Welded rams for a gantry robot come out slightly different in width, so the plates that hold their guide blocks need their distance set at assembly, by about 1 mm give or take 0.5 mm. What sets it lies between the plate, 200 mm high, and a ground seat 20 mm wide and 184 mm long; two M10 screws, 60 mm above and below the seat's middle, pass through and clamp it. Each of 160 places a year carries up to 8 kN from the guides, in a shop with damp and scale dust, and must not rust or settle.

Grinding each plate to suit its ram would mean taking the tower apart again. A loose shim, picked from a range of thicknesses, does it with two screws.

The nominal thickness is 1 mm, so a fitter can go half a millimetre either way. The outline is 20 × 180 mm: the full width of the seat, and 2 mm short of each end of the ground face, so the shim never rides on an edge.

Two 11 mm holes, 120 mm apart, pass the M10 screws and leave 4.5 mm of metal beside them. About 3,400 mm² remains, so 8 kN presses with about 2.4 MPa.

Stainless 304 sheet needs no paint. A coat would settle under the screws and spoil the thickness. It is laser-cut, with 2 mm corner radii.

The model, in CadQuery:

```python
"""Seat shim."""

import cadquery as cq

HOUSING_T = 20
BLOCK_PLATE_SCREW_Z = 60
SHIM_L, SHIM_T = 180, 1  # chosen from 0.5 to 1.5 to suit the welded ram
CLEAR = {4: 4.5, 5: 5.5, 6: 6.6, 8: 9, 10: 11, 12: 13.5, 16: 17.5, 20: 22, 24: 26}

result = (
    cq.Workplane("XY")
    .rect(HOUSING_T, SHIM_L)
    .extrude(SHIM_T)
    .edges("|Z")
    .fillet(2)
    .faces(">Z")
    .workplane(origin=(0, 0, SHIM_T))
    .rarray(1, 2 * BLOCK_PLATE_SCREW_Z, 1, 2)
    .hole(CLEAR[10])
)
```
